Two forearms of a drawing toy meet at the pen, and this part is both their hinge pin and the pen's holder. Heights are from the paper, with the nib down. The neighbours' bores are given at their upper ends, and widen downward by 0.6° a side.

- Pen: 10 mm thick, 90 mm long. Below a shoulder at 16.7 mm it narrows to 5.6 mm. A parent changes it from above, without tools.
- Lower forearm: a 14.9 mm bore from 42.7 to 52.8 mm, which must turn freely.
- Upper forearm: ABS, from 52.9 to 57.9 mm, with a bore of 14.7 mm for 2 mm, then 13.7 mm. It must hold your part for good.
- Pen cap: stands on the upper forearm and clips to your part by hand. It has a 13.3 mm bore, and you may use the first 9 mm of it. A groove round this bore, 14 mm across and 7.2 to 7.6 mm up from the cap's foot, is there for your part to clip into.

Your part is fitted from below, after both forearms. The nib must not wander sideways as strokes reverse. 100,000 a year.

Fitting from below decides the order of the diameters: above the flange they shrink upward. It is one ABS moulding, so that it can be welded to the upper forearm.

The flange, 19 mm across, keeps the lower forearm on, with 0.1 mm of room. Above it a journal, 14.78 mm across at 52.8 mm, gives that forearm 0.12 mm of play. At 14.7 mm it runs 2 mm on into the upper one. Then comes a 14 mm seat, 1.5 mm long, which melts into the 13.7 mm bore. The gap above it traps the melt.

A journal of 14.7 mm all the way would have 0.2 mm of play in the lower forearm, and let the nib shift by up to that much as a stroke reverses. So it is 0.08 mm thicker from the flange up to 52.8 mm, and greased on that length only, clear of the weld. That leaves 0.12 mm, which the scatter of two mouldings could use up, so that the lower forearm jams. The mould is therefore first cut without these 0.08 mm, and lapped out at its trial until moulded forearms turn freely with 0.12 mm of play. What remains is a miss: the nib can still shift by that much.

The pen rests on a shoulder at 16.7 mm. The bore must taper to release its long core pin, from 10.3 mm there to about 11.3 mm at the top, and would let the pen rattle. Three ribs at its foot therefore grip the pen by 0.08 mm, close above the nib.

The top is a 13.2 mm spigot, 9 mm high. Slits free two tongues, 5 mm wide, whose barbs measure 14 mm across and hold the cap.

The model, in CadQuery:

```python
"""Pen sleeve."""

import math
import cadquery as cq

LONG_DRAFT = 0.6
ARM_Z = 50.3
ARM_T = 5
ARM_GAP = 0.1
HUB_D, HUB_FLANGE_T = 19, 1.4
SLEEVE_Z, SLEEVE_D, SLEEVE_TOP_D = 15.3, 12.2, 12.8
SLEEVE_JOURNAL_D, SLEEVE_SEAT_D, SLEEVE_SPIGOT_D, SLEEVE_SPIGOT_H = 14.7, 14, 13.2, 9
JOURNAL_GROWTH = 0.08  # across, in the lower forearm only: the mould is first cut without it, and lapped out at its trial
SLEEVE_STEP = 2  # the journal runs on into the upper (right) forearm, and keeps the weld's flash from the lower (left) one
SLEEVE_WELD_L = 1.5  # the gap round the spigot above the weld traps its melt, under the cap's seat
PEN_RIBS, PEN_RIB_W, PEN_RIB_TOP, PEN_GRIP = 3, 1, 24, 0.08  # ribs at the foot of the bore grip the pen, close over its nib
TONGUE_W = 5
TONGUE_SLIT = 1.5
BARB_D = 14
BARB_AT = 1.6
PEN_D = 10
PEN_BORE = 10.3
PEN_NECK_D = 5.6
PEN_SHOULDER_Z = 16.7
LEFT_FOREARM_Z, RIGHT_FOREARM_Z = ARM_Z - ARM_T - ARM_GAP, ARM_Z + ARM_T + ARM_GAP
HUB_BOTTOM, HUB_SPLIT, HUB_TOP = LEFT_FOREARM_Z - ARM_T / 2, RIGHT_FOREARM_Z - ARM_T / 2, RIGHT_FOREARM_Z + ARM_T / 2


def slope(angle):
    return math.tan(math.radians(angle))


def rib(length, width, root, tip, draft=LONG_DRAFT):
    """A drafted block on the z axis, length x width at its tip and larger at its root."""
    more = 2 * abs(tip - root) * slope(draft)
    return (
        cq.Workplane("XY", origin=(0, 0, tip))
        .rect(length, width)
        .workplane(offset=root - tip)
        .rect(length + more, width + more)
        .loft()
    )


def barb_ring(play):
    """The barbs' section, turned about the pen: it leads in at 20 degrees and lets go at 50. With play, the cap's groove."""
    root, tip, z = SLEEVE_SPIGOT_D / 2 - 0.1, BARB_D / 2 + play / 10, HUB_TOP + SLEEVE_SPIGOT_H - BARB_AT
    return (
        cq.Workplane("XZ")
        .polyline([
            (root, z - 0.2 - (tip - root) / slope(50)),
            (tip, z - 0.2),
            (tip, z + play),
            (root, z + play + (tip - root) / slope(20)),
        ])
        .close()
        .revolve(360, (0, 0), (0, 1))
    )


flange, top, lean = HUB_BOTTOM - ARM_GAP, HUB_TOP + SLEEVE_SPIGOT_H, slope(LONG_DRAFT)
mouth, step = PEN_BORE / 2 + (top - PEN_SHOULDER_Z) * lean, HUB_SPLIT + SLEEVE_STEP
crest, root, trap = (PEN_D - PEN_GRIP) / 2, PEN_BORE / 2 + 0.2, step + SLEEVE_WELD_L
journal, seat, spigot, neck = SLEEVE_JOURNAL_D / 2, SLEEVE_SEAT_D / 2, SLEEVE_SPIGOT_D / 2, PEN_NECK_D / 2 + 0.15
running, running_top = journal + JOURNAL_GROWTH / 2, HUB_SPLIT - ARM_GAP  # the greased length, which ends below the upper forearm

section = [
    (neck, SLEEVE_Z),
    (SLEEVE_D / 2, SLEEVE_Z),
    (SLEEVE_TOP_D / 2 + 0.05, flange - HUB_FLANGE_T),
    (HUB_D / 2, flange - HUB_FLANGE_T),
    (HUB_D / 2, flange),
    (running + lean * (running_top - flange), flange),
    (running, running_top),
    (journal, HUB_SPLIT),
    (journal - lean * SLEEVE_STEP, step),
    (seat + lean * SLEEVE_WELD_L, step),
    (seat, trap),
    (spigot + lean * (top - trap), trap),
    (spigot, top - 0.3),
    (spigot - 0.3, top),
    (mouth, top),
    (PEN_BORE / 2, PEN_SHOULDER_Z),
    (neck, PEN_SHOULDER_Z),
]
part = cq.Workplane("XZ").polyline(section).close().revolve(360, (0, 0), (0, 1))
part = part.faces("<Z").edges(cq.selectors.RadiusNthSelector(-1)).fillet(1.3)
part = part.edges(cq.selectors.RadiusNthSelector(-1)).edges("<Z").fillet(0.4)

pen_rib = (
    cq.Workplane("YZ")
    .polyline([(crest, PEN_SHOULDER_Z), (root, PEN_SHOULDER_Z), (root, PEN_RIB_TOP), (crest, PEN_RIB_TOP - 3)])
    .close()
    .extrude(PEN_RIB_W / 2, both=True)
)
for k in range(PEN_RIBS):
    part = part.union(pen_rib.rotate((0, 0, 0), (0, 0, 1), 360 * k / PEN_RIBS))

part = part.union(
    barb_ring(0).intersect(
        cq.Workplane("XY").box(HUB_D, TONGUE_W + TONGUE_SLIT, top, centered=(True, True, False))
    )
)

slit = rib(HUB_D, TONGUE_SLIT, top, HUB_TOP + 0.3)
for side in (-1, 1):
    part = part.cut(slit.translate((0, side * (TONGUE_W + TONGUE_SLIT) / 2, 0)))

result = part
```
